Four posts hold an 80 kg roof over a moving work deck, and the roof must lift off for transport or repair. Each post stands in a steel socket of 41 mm square bore and 180 mm depth, and enters a roof leg of the same bore whose lower edge is 1,450 mm above the socket's bottom. Cross holes for 10 mm sleeves pass through the socket 90 mm up, across the vehicle, and through the leg 1,480 mm up, lengthwise; hard braking adds about 80 N sideways at the leg. It stands in rain, and 160 are made a year.

Weight above the deck counts against stability, so the post is aluminium 6063-T6. A 40 × 40 × 3 mm tube slides into both 41 mm bores with 0.5 mm each side. The steel socket is welded tube, whose inner bead could take up that play, so the socket's designer is asked to have the bead scarfed off, flush with the wall, before the socket is galvanized.

The braking force acts 1,270 mm above the socket's mouth: 80 N × 1.27 m = 102 N m. With about 4.9 cm³ that is 21 MPa.

At 1,595 mm long, the post starts 5 mm above the socket's bottom and reaches 150 mm into the leg, enough to guide the roof as it is lowered on.

Two 10.2 mm cross holes, 85 and 1,475 mm from the foot and at right angles to each other, take the sleeves. The sleeves carry the bolts' pull, so the tube isn't squeezed flat. Sawing, drilling and deburring are the only work; the aluminium needs no coating here. Both sawn ends stay bare and are handled, so their edges are broken by 0.3 mm, inside and out; left sharp, they would cut hands and catch in the bores.

The part in CadQuery (millimetres):

```python
"""Roof post, upright, with z = 0 at its foot, 5 above the socket's bottom; X is across the vehicle.

ROOF_POST_Z and ROOF_BOLTS_Z are heights above the ground, where the socket's bottom is at 1040.
"""

import cadquery as cq

ALU_40 = (40, 40, 3, 3.5)
EDGE_BREAK = 0.3
SLEEVE_HOLE = {6: 8.2, 8: 10.2}
ROOF_POST_Z = (1045, 2640)
ROOF_BOLTS_Z = (1130, 2520)


def tube(section, length):
    """A length of hollow section along Z, its depth along X; its square cuts are broken inside and out."""
    deep, wide, wall, r = section
    bore = (
        cq.Workplane("XY")
        .rect(deep - 2 * wall, wide - 2 * wall)
        .extrude(length)
        .edges("|Z")
        .fillet(r - wall)
    )
    return (
        cq.Workplane("XY")
        .rect(deep, wide)
        .extrude(length)
        .edges("|Z")
        .fillet(r)
        .cut(bore)
        .faces("<Z or >Z")
        .edges()
        .chamfer(EDGE_BREAK)
    )


def make_roof_post():
    lower, upper = (z - ROOF_POST_Z[0] for z in ROOF_BOLTS_Z)
    lower_hole = cq.Workplane("YZ").center(0, lower).circle(SLEEVE_HOLE[8] / 2).extrude(30, both=True)
    upper_hole = cq.Workplane("XZ").center(0, upper).circle(SLEEVE_HOLE[8] / 2).extrude(30, both=True)
    return tube(ALU_40, ROOF_POST_Z[1] - ROOF_POST_Z[0]).cut(lower_hole).cut(upper_hole)


result = make_roof_post()
```
